Two of these, 30 mm apart, hang a robot's hand on its forearm. Zero is the wrist's pivot, a 12 mm pin; x runs along the hand.

- Hand housing: between the plates, x −15 to 24, y 18 to 58, with a 19 mm bore along y = 38 that must stay clear. Ahead of x = 24 it's 40 mm round, wider than the gap.
- Its motor: 32 mm round, on the same line, behind x = −19. It's wider than the gap.
- Actuator: an 8 mm pin at (−49, 11), up to 560 N on the pair.
- Forearm: 30 mm square tube, starting 30 mm from the pivot. In its straightest pose it points to 200° from +x. It fills the gap, so don't overlap it.
- A cable clip on an M4 screw at (−4, 20).

The hand mustn't have play. Outdoors; 60 a year.

Two things would run into a simple triangular plate, so two hollows shape it. The motor is 32 mm thick in a 30 mm gap; it reaches into the plates only between y = 32.4 and 43.6, and there a hollow of 12 mm radius keeps the plate 1.4 mm off the edge of its face. Below the crank, a hollow of 8 mm radius passes the corner of the forearm's tube by about 2 mm in the straightest pose. In front, the plate ends at x = 23, 1 mm short of the housing's round part.

The neck left between them is about 18 mm deep and 17 mm from the actuator's pin. Each plate takes 280 N: 280 × 17 / (4 × 18² / 6) = 22 MPa. So 4 mm of 6061-T6 is plenty, laser cut.

The pin holes are reamed to 12 and 8 mm. The hand is held by two 6 mm shoulder screws at (1, 52) and (15, 24). Each lies 14 mm off the hand's axis, so it misses the 19 mm bore by 1.5 mm. These holes are reamed with both plates clamped on the housing, so they line up. The screws still have up to 0.05 mm in them, so the nuts must clamp the joint to hold it without play. With a 1.6 mm washer at each end the stack is 41.2 mm, longer than the 40 mm shoulder, so they do. The clip gets an M4 thread.

The model, in CadQuery:

```python
"""Wrist cheek."""

from math import acos, atan2, cos, degrees, dist, radians, sin
import cadquery as cq

lead_in = 0.4
fitted_d = 6
cheek_t = 4
pivot_d = 12
eye_d = 8
hand_drop, wrist_crank = 38, (-49, 11)
roll_rear = -15
roll_face = roll_rear - cheek_t
roll_bolts = [(1, 14), (15, -14)]
wrist_clip = (-4, 20)


def polar(radius, angle, centre=(0, 0)):
    return centre[0] + radius * cos(radians(angle)), centre[1] + radius * sin(radians(angle))


def tangents(rounds):
    """The outward direction, in degrees, of the straight from each round (x, y, r) to the next."""
    return [degrees(atan2(b[1] - a[1], b[0] - a[0]) - acos((a[2] - b[2]) / dist(a[:2], b[:2]))) for a, b in zip(rounds, rounds[1:] + rounds[:1])]


def wrap(*rounds):
    """An outline drawn anticlockwise round circles (x, y, r); a negative r is a hollow."""
    ways, path = tangents(rounds), cq.Workplane("XY")
    for k, (x, y, r) in enumerate(rounds):
        sweep = (ways[k] - ways[k - 1]) % 360 - 360 * (r < 0)
        start, middle, end = (polar(r, ways[k - 1] + sweep * part, (x, y)) for part in (0, 0.5, 1))
        path = path.lineTo(*start) if k else path.moveTo(*start)
        path = path.threePointArc(middle, end)
    return path.close()


def cheek(outline, pins, *holes):
    """A link plate with its reamed holes as (point, diameter), chamfered where the pin enters, and its plain ones as (points, diameter)."""
    for points, d in holes:
        outline = outline.pushPoints(points).circle(d / 2)
    plate = outline.extrude(cheek_t)
    for point, d in pins:
        plate = plate.faces("<Z").workplane(origin=(*point, 0)).cskHole(d, d + 2 * lead_in, 90)
    return plate


def fitted(points):
    return [(point, fitted_d) for point in points]


wrist_bolts = [(x, hand_drop + y) for x, y in roll_bolts]
wrist_pins = [((0, 0), pivot_d), (wrist_crank, eye_d), *fitted(wrist_bolts)]
wrist_hollow = (-32, -2, -8)

far, near = wrist_bolts
hollow = (roll_face - 9, hand_drop, -12)  # round the roll motor's gearhead
outline = wrap((*wrist_crank, 9), wrist_hollow, (0, 0, 14), (*near, 8), (*far, 8), hollow)

result = cheek(outline, wrist_pins, ([wrist_clip], 4))
```
